Join a servo motor to a long thin shaft in a robot's forearm, so that the shaft can be pulled out forward and pushed back without opening the motor. The datum is the motor's mounting face; distances run forward.

- Motor shaft: 19 mm, with a 6 mm key, ending at 45 mm. A shoulder stands at 5 mm.
- Driven shaft: module 1 spline, 13 teeth, 25° flanks, 14.9 mm over its tips. Its end lies at 54 mm, and its teeth run 26 mm forward from there.
- A pulley surrounds the joint from 30 to 75 mm, with a 37 mm recess closed to a smaller hole at 75 mm. It turns at another speed and must not be touched.
- 26 N·m peak, 3,000 rpm, both directions.
- The driven shaft arrives blind.
- Dry, enclosed. 400 a year.

The pulley's recess rules the outside: 34 mm leaves 1.5 mm all round. A flexible coupling for 26 N·m would hardly fit, so this is a rigid sleeve, 66 mm long, with 2 mm free at both ends.

The rear bore fits the 19 mm motor shaft and its key. Over the keyway 4.7 mm of wall remains. The keyway ends at 42 mm, 3 mm short of the bore's floor. Blind, it would leave a slotting tool no room to run out, so a turned groove, 26 mm in diameter, lies from 42 to 45 mm. The keyway's corners reach a diameter of 25.3 mm, so the tool comes free in it, and 4 mm of wall remains. An M5 set screw, placed 25 mm from the motor's face and so clear of the pulley, keeps the sleeve from creeping.

The front has a broached spline. At least 14 mm of full teeth engage, and 26 N·m at a mean radius of 6.73 mm presses their flanks with 3,860 / (13 × 1.45 × 14) = 15 MPa. The shaft can slide in it, so the only axial force that reaches the motor is the friction of the teeth. Their sloping flanks press on each other with 26 N·m over the base radius of 5.89 mm, or 4,410 N; at a coefficient of 0.15 that gives up to 0.15 × 4,410 = 660 N at peak torque, and hardly any when the torque passes through zero. Grease on the teeth keeps it low. A funnel at the mouth guides the shaft in.

I turn it from thick 42CrMo4 tube and grind the motor's bore, so that it runs true at 3,000 rpm.

CAD program (CadQuery, mm):

```python
"""Coupling. The motor's mounting face lies at z = 250, and forward is -z."""

import math
import cadquery as cq

SPLINE_ANGLE = 25
ARM_REAR = 250
CORE_SPLINE = 16


def polar(r, angle):
    return r * math.cos(math.radians(angle)), r * math.sin(math.radians(angle))


def involute_outline(wheel, teeth, module, pressure, root_r, tip_r):
    """Involute teeth, one of them on +x."""
    pitch_r = module * teeth / 2
    base_r = pitch_r * math.cos(math.radians(pressure))

    def involute(a):
        return math.tan(a) - a

    def half(r):
        return math.degrees(math.pi * module / 2 / (2 * pitch_r) + involute(math.radians(pressure)) - involute(math.acos(base_r / r)))

    mid_r = (root_r + tip_r) / 2
    step = 360 / teeth
    wheel = wheel.moveTo(*polar(root_r, -half(root_r)))
    for k in range(teeth):
        mid = k * step
        wheel = (
            wheel
            .threePointArc(polar(mid_r, mid - half(mid_r)), polar(tip_r, mid - half(tip_r)))
            .threePointArc(polar(tip_r, mid), polar(tip_r, mid + half(tip_r)))
            .threePointArc(polar(mid_r, mid + half(mid_r)), polar(root_r, mid + half(root_r)))
            .threePointArc(polar(root_r, mid + step / 2), polar(root_r, mid + step - half(root_r)))
        )
    return wheel.close()


def spline_teeth(d):
    return d - 3


def spline_tip(d):
    return spline_teeth(d) + 2


def hub_bore(d):
    """The bore of a splined hub, over its teeth."""
    return spline_teeth(d) - 1


MOTOR_SHAFT = 19
MOTOR_SHAFT_X = ARM_REAR - 45
KEY_WIDE, KEY_DEEP = 6, 2.8
COUPLING = (177, 243)
COUPLING_D = 34
COUPLING_GROOVE = (26, 3)  # diameter and width; the keyway's slotting tool runs out in it
COUPLING_PROFILE = [
    (COUPLING_D / 2 - 1, COUPLING[0]),
    (COUPLING_D / 2, COUPLING[0] + 1),
    (COUPLING_D / 2, COUPLING[1] - 1),
    (COUPLING_D / 2 - 1, COUPLING[1]),
    (MOTOR_SHAFT / 2 + 0.5, COUPLING[1]),
    (MOTOR_SHAFT / 2, COUPLING[1] - 0.5),
    (MOTOR_SHAFT / 2, MOTOR_SHAFT_X + COUPLING_GROOVE[1]),
    (COUPLING_GROOVE[0] / 2, MOTOR_SHAFT_X + COUPLING_GROOVE[1]),
    (COUPLING_GROOVE[0] / 2, MOTOR_SHAFT_X),
    (hub_bore(CORE_SPLINE) / 2, MOTOR_SHAFT_X),
    # The funnel of the splined hub
    (hub_bore(CORE_SPLINE) / 2, COUPLING[0] + 2),
    (CORE_SPLINE / 2 + 0.5, COUPLING[0]),
]

coupling = cq.Workplane("XZ").polyline(COUPLING_PROFILE).close().revolve(360, (0, 0, 0), (0, 1, 0))

# Splined hub
hub_spline = involute_outline(
    cq.Workplane("XY", origin=(0, 0, COUPLING[0])),
    spline_teeth(CORE_SPLINE), 1, SPLINE_ANGLE, hub_bore(CORE_SPLINE) / 2, spline_tip(CORE_SPLINE) / 2 + 0.15,
).extrude(MOTOR_SHAFT_X - COUPLING[0])
coupling = coupling.cut(hub_spline)

# Keyway, toward +x
keyway_low = MOTOR_SHAFT_X + COUPLING_GROOVE[1]
keyway = cq.Workplane("XY", origin=(0, 0, keyway_low)).box(
    MOTOR_SHAFT / 2 + KEY_DEEP, KEY_WIDE, COUPLING[1] - keyway_low, centered=(False, True, False)
)
coupling = coupling.cut(keyway)

# M5 set screw, from +y into the bore
set_screw = cq.Workplane("XZ", origin=(0, COUPLING_D / 2 + 1, MOTOR_SHAFT_X + 20)).circle(5 / 2).extrude(9 + 1)
coupling = coupling.cut(set_screw)

result = coupling
```
